- Top plate of a pipetting pump. It carries the motor that drives all pistons.
- Datum: motor axis.
- Motor, standing on top: flange 56.4 mm square, holes on a 47.14 mm square, boss 38.1 mm across and 1.6 mm high, pointing down. Its screw reaches down through the plate. The nut on it rises from below, at the top of the stroke 8.4 mm into the plate, until it stops on the boss; that end of the nut is 16 mm across.
- Side walls below: 10 mm thick, centred at x = ±79, with M5 threads at y = -24 and 14; they run from y = -36 to 40.
- Four guide posts below: M4 threads at x = ±62, y = ±25.
- Back plate of the head: face at y = 40, not to be touched.
- Two cable pads, 10 x 10 mm, stick on top at x = ±34, y = 33.
- Load: 800 N along the motor axis, either way.
- 150 a year.

The plate is a short beam between the side walls, loaded through the motor's screws 23.6 mm from the middle. The moment is 400 x (79 - 23.6) = 22 N m. The weakest section runs through the central hole, where 37 mm of width remain. In 10 mm aluminium that gives 36 MPa, even without help from the motor's flange and the posts.

I mill it from stock plate, 172 x 75.5 mm. It covers both walls and ends 0.5 mm in front of the back plate, so it can't push the walls off their seat.

The central hole is 38.4 mm, 0.3 mm over the motor's boss. Its four M5 threads go right through, and the motor is screwed down from above. The holes for walls and posts have clearance, 5.5 and 4.5 mm, so that the posts can settle parallel before they are tightened. Everything is cut from one zero.

The model, in CadQuery:

```python
"""Bridge."""

import cadquery as cq


def grid(xs, ys):
    return [(x, y) for y in ys for x in xs]


def row(count, pitch, middle=0):
    return [middle + (k - (count - 1) / 2) * pitch for k in range(count)]


def square(side, x=0, y=0):
    return grid(row(2, side, x), row(2, side, y))


CLEAR = {2.5: 2.9, 3: 3.4, 4: 4.5, 5: 5.5}
NEMA23 = (56.4, 47.14, 1.6, 38.1)
PLATE_T = 10
BACK_Y = 40
PUMP_FRONT = -36
PUMP_W = 172
SHAFTS = grid(row(2, 124), row(2, 50))
CHEEK_XS = row(2, 158)
CHEEK_YS = (-24, 14)


def pump_plate(t):
    return (
        cq.Workplane("XY")
        .box(PUMP_W, BACK_Y - 0.5 - PUMP_FRONT, t, centered=(True, False, False))
        .translate((0, PUMP_FRONT, 0))
        .edges("|Z")
        .fillet(3)
        .faces(">Z")
        .workplane(origin=(0, 0, 0))
        .pushPoints(grid(CHEEK_XS, CHEEK_YS))
        .hole(CLEAR[5])
        .pushPoints(SHAFTS)
        .hole(CLEAR[4])
    )


bridge = (
    pump_plate(PLATE_T)
    .faces(">Z")
    .workplane(origin=(0, 0, 0))
    .pushPoints([(0, 0)])
    .hole(NEMA23[3] + 0.3)
    .pushPoints(square(NEMA23[1]))
    .hole(5)
)

result = bridge
```
